- Carries the two shoulder hooks of a body-worn frame and joins them to its central neck.
- Datum: middle of the bar's front face on the neck; x sideways, y toward the wearer, z up from the shoulder line.
- Neck: 24 wide, with a step whose floor is at z = -8 and whose wall is at y = 0. It has two M4 threads, 6 deep, at x ±6.5, z 0.5.
- Hooks: each stands on the bar's top at z = 9, from x = 99 to 130 and y = 1 to 10.
- Hinges: a leaf 28 wide lies on the back face at y = 10, centred on x = ±114.5, with two M3 screw holes 18 apart at z = -1.5.
- Worst load: 25 N upward on each hook, 140 mm behind the datum.
- Weight counts: the product is worn.
- Needed: 200 a year.

The load sits far behind the bar, so twist matters more than bending: 25 N x 135 mm = 3.4 N m in each half.

The bar is milled from 6061-T6 and anodised, 260 x 17 x 10 mm. Two pockets, 80 x 11 mm and 5 deep, open at the back and take out about 23 g. They leave a 5 mm web and 3 mm flanges. That open section has a torsion constant near 700 mm⁴, so the shear stress is 3400 x 5 / 700 = 24 MPa. Bending adds about 6 MPa.

The pockets stop at x = 16 and x = 96. The metal stays full where the neck's M4 screws pass and where the hinges bolt on. The hinge holes are tapped M3 right through the 10 mm, so no nuts are needed. The four corners of the outline have a 2 mm radius, and its front edge a 0.8 mm chamfer.

CAD program (CadQuery, mm):

```python
"""Crossbar. Its front face lies at y = 56 here, so each y is 56 more than from the brief's datum; x and z are the same."""

import cadquery as cq

CLEAR = {2: 2.2, 3: 3.4, 4: 4.5}
BAR_HALF, BAR_FRONT, BAR_BACK, BAR_BOTTOM, BAR_TOP, BAR_R, BAR_EDGE = 130, 56, 66, -8, 9, 2, 0.8
BAR_SPOTS, BAR_POCKET = [(-6.5, 0.5), (6.5, 0.5)], (16, 96, 11, 5)
HOOK_X = 114.5
HINGE_PITCH, HINGE_HOLE_Z = 18, 10.5

HINGE_SPOTS = [(-HINGE_PITCH / 2, HINGE_HOLE_Z), (HINGE_PITCH / 2, HINGE_HOLE_Z)]
BAR_HINGE_HOLES = [(side * HOOK_X + x, BAR_TOP - z) for side in (1, -1) for x, z in HINGE_SPOTS]

start, end, height, depth = BAR_POCKET
middle = (BAR_TOP + BAR_BOTTOM) / 2
bar = (
    cq.Workplane("XZ", origin=(0, BAR_BACK, 0))
    .pushPoints([(0, middle)])
    .rect(2 * BAR_HALF, BAR_TOP - BAR_BOTTOM)
    .extrude(BAR_BACK - BAR_FRONT)
    .edges("|Y")
    .fillet(BAR_R)
    .faces("<Y")
    .edges()
    .chamfer(BAR_EDGE)
    .pushPoints([((start + end) / 2, middle), (-(start + end) / 2, middle)])
    .slot2D(end - start, height)
    .cutBlind(depth)
    .pushPoints(BAR_SPOTS)
    .circle(CLEAR[4] / 2)
    .cutBlind(BAR_BACK - BAR_FRONT)
    .pushPoints(BAR_HINGE_HOLES)
    .circle(3 / 2)
    .cutBlind(BAR_BACK - BAR_FRONT)
)

result = bar
```
